A bench syringe pump's upper case, under 0.7 kg, carries an 8 N drive, lets out 8 W and keeps spills and 70% ethanol off electronics; we make 3,000 a year without press tools. In mm from mid-length (x), rear face (y) and bench (z), the deck at z 79 takes M4 screws at x/y -99.5/43,65, -74/43,65 and 101.75/13.5,79.5, a 10x27 belt passage (-82/26.5) and a 12 mm stem (-80.5/81.5); the rear, at x/z, a 13x19.2 switch (83/56.5), 12 mm jack (83/25.8), 24x14.5 socket (16.3/26.75), DE-9 socket (47.3/25.8) and M3 screws (-1.7,68/25.8); the front, falling 52° from y 98, at right/down from its top middle, a 46x15 display (-48.5/33.5), 3 mm lamps (-18.5,0.5/26,33,40; 23,50/40), 13x6.5 keys (four upright from -67.5/56, pitch 12; five level from -12/51, pitch 19.25) and studs (0,±70/17.5; 0,±75/68). A base nested inside, sides at x ±111, takes M3 screws at y/z 9.5/44, 49/69.5 and 114.5/42.4. The syringe holder stands on the deck over the belt passage and the stem's hole, with a foam gasket round them; a clear film closes the display's window and the lamps' holes, and a rubber key mat seals behind the keys' holes.

Without press tools, the shape has to come from straight bends, so I laser cut it from 1.2 mm DC01 steel and fold it. About 0.06 m² of sheet weighs 0.06 x 9.4 = 0.56 kg; 2 mm sheet would weigh 0.94 kg and break the limit.

One sheet runs up the rear, over the deck and down the slope to a lip, so no joint crosses the top. Flanges 15 mm wide at both ends lap over the base with 0.3 mm play and take its six screws. Their six corners are welded shut, because open mitres would let spills in.

Seven vent slots of 12.5 x 2.2 mm sit in the upright rear, where liquid can't stand on them. The stem's hole is 13.5 mm, 0.75 mm clear all round. Powder coat protects the steel from wiping, and the switch's opening is cut 0.14 mm larger each way to leave room for that coat.

The part in FreeCAD (millimetres):

```python
"""Cover. Its six corners and mitres are welded shut and dressed round before the coat; the weld metal isn't drawn."""

import math
import FreeCAD as App
import Part
from FreeCAD import Vector

CASE_L, CASE_D, DECK_D = 225, 146, 98
RIM_Z = 7
FLANGE_Z = 9
DECK_Z = 79
SLOPE = 52
SHEET, BEND_R, COAT = 1.2, 2, 0.07
FLANGE = 15
SEAM = 0.2
SIDE_SCREW_IN = 9.5
VENTS, VENT_X, VENT_Z, VENT_PITCH, VENT_L, VENT_W = 7, -34.5, 63, 6.5, 12.5, 2.2
M3_CLEAR, M4_CLEAR, CLINCH_HOLE = 3.4, 4.5, 4.2
OUTER_R = BEND_R + SHEET
PANEL_HALF = CASE_L / 2 - OUTER_R
SLOPE_L = (CASE_D - DECK_D) / math.cos(math.radians(SLOPE))
LIP_Z = DECK_Z - SLOPE_L * math.sin(math.radians(SLOPE))
SECTION = [(0, FLANGE_Z), (0, DECK_Z), (DECK_D, DECK_Z), (CASE_D, LIP_Z), (CASE_D, FLANGE_Z)]
TURNS = [0, 90, SLOPE, 90 - SLOPE, 0]  # at the section's corners
POWER_X, ROCKER_Z, ROCKER_CUT = 83, 56.5, (13, 19.2)
PORT_Z, JACK_D = 25.8, 12
MODULAR_X = 16.3
MODULAR_W = 24
MODULAR_H = 14.5
DSUB_X, DSUB_POSTS, DSUB_RISE, DSUB_CUT = 47.3, 25, 6.3, (21.6, 11.4)  # DE-9 socket; its cut-out for rear mounting is 20.5 over the round corners
ANGLE_X = (-1.7, 68)
PORT_BOARD_TOP = PORT_Z - DSUB_RISE
WINDOW, WINDOW_AT = (46, 15), (-48.5, -33.5)
KEY_L = 13
KEY_W = 6.5
KEY_GAP = 0.3
KEYS = [App.Placement(Vector(-67.5 + 12 * k, -56, 0), App.Rotation(Vector(0, 0, 1), 90)) for k in range(4)] + [App.Placement(Vector(-12 + 19.25 * k, -51, 0), App.Rotation()) for k in range(5)]
LAMPS = [(x, -26 - 7 * k) for x in (-18.5, 0.5) for k in range(3)] + [(23, -40), (50, -40)]
LAMP_HOLE = 3.5
STANDOFFS = [(side * x, y) for side in (-1, 0, 1) for x, y in ((70, -17.5), (75, -68))]
AXIS_Y = 54
SCREW_Y = -30.5
BUSH_FLANGE = 2
BEARING_T = 4
HOLDER_X = -55
STEM_AT = (-25.5, 27.5)
GUIDE_D = 14
RIB_X, RIB_T = -14.25, 4.5  # a rib in the syringe holder, from which the belt passage is placed
HOLDER_BOSSES = [(x, y) for x in (-44.5, -19) for y in (-11, 11)]
BUSH_SEAT = RIB_T / 2 + 0.05
PULLEY_X = HOLDER_X + RIB_X - (BUSH_SEAT + BUSH_FLANGE + BEARING_T)
END_X = 97
END_T = 9.5
END_BOSSES = (-40.5, 25.5)
PULLEY_FACE = 9
BELT_WINDOW, BELT_WINDOW_AT = (10, 27), (PULLEY_X - PULLEY_FACE / 2, AXIS_Y + SCREW_Y + 3)
DECK_SCREWS = [(HOLDER_X + x, AXIS_Y + y) for x, y in HOLDER_BOSSES] + [(END_X + END_T / 2, AXIS_Y + y) for y in END_BOSSES]
SIN, COS = math.sin(math.radians(SLOPE)), math.cos(math.radians(SLOPE))
REAR = App.Placement(Vector(0, 0, 0), App.Rotation(Vector(1, 0, 0), Vector(0, 0, 1), Vector(0, -1, 0)))
DECK = App.Placement(Vector(0, 0, DECK_Z), App.Rotation())
FRONT = App.Placement(Vector(0, DECK_D, DECK_Z), App.Rotation(Vector(-1, 0, 0), Vector(0, -COS, SIN), Vector(0, SIN, COS)))
PANELS = [(App.Placement(Vector(a[0], a[1], 0), App.Rotation(Vector(0, 0, 1), math.degrees(math.atan2(b[1] - a[1], b[0] - a[0])))), math.dist(a, b)) for a, b in zip(SECTION, SECTION[1:])]
SIDE_SCREWS = [start.multVec(Vector(length / 2, -SIDE_SCREW_IN, 0)) for start, length in PANELS[:3]]


def tan(degrees):
    return math.tan(math.radians(degrees))


def side_plane(x):
    """The section's plane at x: its own x runs along y, its own y along z."""
    return App.Placement(Vector(x, 0, 0), App.Rotation(Vector(0, 1, 0), Vector(0, 0, 1), Vector(1, 0, 0)))


def prism(points, height, radius=0):
    """A polygon extruded along z, with its corners rounded to the radius."""
    points = [Vector(p[0], p[1], 0) for p in points]
    solid = Part.Face(Part.makePolygon(points + points[:1])).extrude(Vector(0, 0, height))
    if radius:
        solid = solid.makeFillet(radius, [e for e in solid.Edges if e.BoundBox.ZLength > height / 2])
    return solid


def rectangle(wide, high, at=(0, 0), radius=0):
    """A cut-out through the sheet, centred on a point."""
    x, y = at
    u, v = wide / 2, high / 2
    return prism([(x - u, y - v), (x + u, y - v), (x + u, y + v), (x - u, y + v)], SHEET, radius)


def hole(diameter, at):
    return Part.makeCylinder(diameter / 2, SHEET, Vector(at[0], at[1], 0))


def vent():
    r, s = VENT_W / 2, (VENT_L - VENT_W) / 2
    outline = Part.Wire([
        Part.LineSegment(Vector(r, -s, 0), Vector(r, s, 0)).toShape(),
        Part.Arc(Vector(r, s, 0), Vector(0, s + r, 0), Vector(-r, s, 0)).toShape(),
        Part.LineSegment(Vector(-r, s, 0), Vector(-r, -s, 0)).toShape(),
        Part.Arc(Vector(-r, -s, 0), Vector(0, -s - r, 0), Vector(r, -s, 0)).toShape(),
    ])
    return Part.Face(outline).extrude(Vector(0, 0, SHEET))


def rear_cutouts():
    cuts = [vent().translated(Vector(VENT_X + (k - (VENTS - 1) / 2) * VENT_PITCH, VENT_Z, 0)) for k in range(VENTS)]
    cuts.append(rectangle(*(size + 2 * COAT for size in ROCKER_CUT), at=(POWER_X, ROCKER_Z)))
    cuts.append(hole(JACK_D + 0.4, (POWER_X, PORT_Z)))
    cuts.append(rectangle(MODULAR_W + 0.6, MODULAR_H + 0.6, (MODULAR_X, PORT_BOARD_TOP + MODULAR_H / 2)))
    cuts.append(d_shape(*DSUB_CUT).translated(Vector(DSUB_X, PORT_Z, 0)))
    cuts += [hole(M3_CLEAR, (x, PORT_Z)) for x in (*ANGLE_X, DSUB_X - DSUB_POSTS / 2, DSUB_X + DSUB_POSTS / 2)]
    return cuts


def deck_cutouts():
    cuts = [hole(M4_CLEAR, at) for at in DECK_SCREWS]
    cuts.append(rectangle(*BELT_WINDOW, BELT_WINDOW_AT, 2))
    cuts.append(hole(GUIDE_D - 0.5, (HOLDER_X + STEM_AT[0], AXIS_Y + STEM_AT[1])))
    return cuts


def key_holes():
    key = rectangle(KEY_L + 2 * KEY_GAP, KEY_W + 2 * KEY_GAP, radius=1 + KEY_GAP)
    return [key.transformed(place.toMatrix()) for place in KEYS]


def front_cutouts():
    cuts = key_holes()
    cuts += [hole(LAMP_HOLE, at) for at in LAMPS]
    cuts.append(rectangle(*WINDOW, WINDOW_AT, 1))
    cuts += [hole(CLINCH_HOLE, at) for at in STANDOFFS]
    return cuts


def section(inset):
    """The corners of the case's section, drawn down to -FLANGE and moved in by the inset."""
    corners = [start.multVec(Vector(inset * tan(turn / 2), -inset, 0)) for (start, _), turn in zip(PANELS[1:], TURNS[1:])]
    return [(inset, inset - FLANGE), *corners, (CASE_D - inset, inset - FLANGE)]


def case_body(inset):
    body = prism(section(inset), CASE_L - 2 * inset)
    body = body.transformed(side_plane(inset - CASE_L / 2).toMatrix())
    return body.makeFillet(OUTER_R - inset, body.Edges)


def corner_seam(turn):
    """The weld's groove in one corner, about the centre of the panels' bend: the mitre, a V between its tongues, and the slit beside them."""
    high = OUTER_R + 1
    top = SEAM + high * tan(turn / 6)
    mitre = prism([(-SEAM, -2 * FLANGE), (SEAM, -2 * FLANGE), (SEAM, 0), (top, high), (-top, high), (-SEAM, 0)], high)
    slit = prism([(0, 0), (high * tan(turn / 2), high), (-high * tan(turn / 2), high)], 2 * SEAM)
    return mitre.fuse(slit.translated(Vector(0, 0, -SEAM))).removeSplitter()


def d_shape(wide, high):
    slant = high / tan(80)
    return prism([(-wide / 2, high / 2), (slant - wide / 2, -high / 2), (wide / 2 - slant, -high / 2), (wide / 2, high / 2)], SHEET, high / 4)


cover = case_body(0).cut(case_body(SHEET))
cover = cover.cut(Part.makeBox(CASE_L + 2, CASE_D + 2, RIM_Z + FLANGE + 1, Vector(-CASE_L / 2 - 1, -1, -FLANGE - 1)))

# leaves the side flanges
side_cuts = [
    prism(section(FLANGE), OUTER_R),
    prism([(-1, 0), (CASE_D + 1, 0), (CASE_D + 1, FLANGE_Z), (-1, FLANGE_Z)], OUTER_R),
]
side_cuts += [Part.makeCylinder(M3_CLEAR / 2, OUTER_R, at) for at in SIDE_SCREWS]
for x in (PANEL_HALF, -CASE_L / 2):
    cover = cover.cut([cut.transformed(side_plane(x).toMatrix()) for cut in side_cuts])

# a seam is symmetric about its mitre, so half a turn about it faces the other side
half_turn = App.Placement(Vector(0, 0, 0), App.Rotation(Vector(0, 1, 0), 180))
for (start, _), turn in zip(PANELS[1:], TURNS[1:]):
    bend = start * App.Placement(Vector(OUTER_R * tan(turn / 2), -OUTER_R, 0), App.Rotation(Vector(0, 0, 1), turn / 2))
    seam = corner_seam(turn)
    for place in (side_plane(PANEL_HALF) * bend, side_plane(-PANEL_HALF) * bend * half_turn):
        cover = cover.cut(seam.transformed(place.toMatrix()))

for face, cuts in ((REAR, rear_cutouts()), (DECK, deck_cutouts()), (FRONT, front_cutouts())):
    inside = face * App.Placement(Vector(0, 0, -SHEET), App.Rotation())
    cover = cover.cut([cut.transformed(inside.toMatrix()) for cut in cuts])

result = cover
Part.show(result)
```
